When a robot joint loses power, a spring lifts this small piece by 3 mm into the path of a star wheel on the motor shaft; a solenoid's 2.5 mm rod pushes it down again from above. Take the aluminium carrier's face as zero. The guide is a blind hole with a vent, 6 mm across to a depth of 9 mm and 5.8 mm across from there to 9.5 mm. The spring is 3.5 mm across, stands at −9.5 mm, is 10.5 mm long when the piece is down, and gives 0.8 to 1.2 N. The star's spokes are 2 mm thick, from +3.5 to +5.5 mm, and their tips reach to 2.2 mm from the guide's axis. In the largest joint the star slips at 2.5 N m, with contact about 35 mm from the shaft, after a blow from the turning spokes. There the star turns at up to 317 rad/s, its own inertia is about 4.3 × 10⁻⁶ kg m², and a spoke's tip gives way by 1 mm per 1,900 N or so. In the three smaller joints the star turns at up to 388 rad/s, its inertia is about 1.1 × 10⁻⁶ kg m², and a spoke's tip gives way by 1 mm per 7,300 N or so. All six joints use the same piece: 3,000 a year.

While the star slips, it pushes with 2.5 / 0.035 = 71 N sideways. The blow before that sets the load, since the clutch can't soften the star's own inertia: ½ × 4.3 × 10⁻⁶ × 317² = 0.216 J, caught by the spring of one spoke, gives √(2 × 0.216 × 1,900,000) = about 910 N. In the smaller joints the star is lighter, but faster and stiffer: ½ × 1.1 × 10⁻⁶ × 388² = 0.083 J gives √(2 × 0.083 × 7,300,000) = about 1,100 N, repeated on an edge. That asks for 42CrMo4, turned from bar, hardened, and ground on its guide.

The spring is 10.5 mm long in a 9.5 mm hole, so it stands inside the pin, in a 4 mm bore that ends at +1 mm. The guide is 5.96 mm across, for 0.04 mm of play, and 5.8 mm of it stays in the hole when the pin is up.

The head is 8 mm across, so the spokes' tips overlap it by 1.8 mm. Its top lies at 2.7 mm when down, 0.8 mm under the spokes, and at 5.7 mm when up, just past them. The upper edge is left sharp, since a chamfer would let a spoke push the pin back down.

At the guide's mouth, 71 N × 4.5 mm on the hollow section gives about 19 MPa, and the smaller joints' blow of 1,100 N about 299 MPa. Hardened and tempered 42CrMo4 of this size yields at about 900 MPa, so the pin holds.

CAD program (CadQuery, mm):

```python
"""Brake pin."""

import cadquery as cq

PIN_FOOT = -8.8
PIN_GUIDE = 6
PIN_PLAY = 0.04
PIN_HEAD_D = 8
PIN_HEAD = (0.3, 2.7)
PIN_BORE = 4
SPRING_SEAT = -9.5
SPRING_FITTED = 10.5

guide, ceiling = PIN_GUIDE - PIN_PLAY, SPRING_SEAT + SPRING_FITTED

# The head's upper edge is left sharp, so that a spoke can't knock it back.
head = (
    cq.Workplane("XY", origin=(0, 0, PIN_HEAD[0]))
    .circle(PIN_HEAD_D / 2)
    .extrude(PIN_HEAD[1] - PIN_HEAD[0])
)

result = (
    cq.Workplane("XY", origin=(0, 0, PIN_FOOT))
    .circle(guide / 2)
    .extrude(PIN_HEAD[0] - PIN_FOOT)
    .faces("<Z")
    .edges()
    .chamfer(0.3)
    .union(head)
    .faces("<Z")
    .workplane(origin=(0, 0, PIN_FOOT))
    .hole(PIN_BORE, ceiling - PIN_FOOT)
)
```
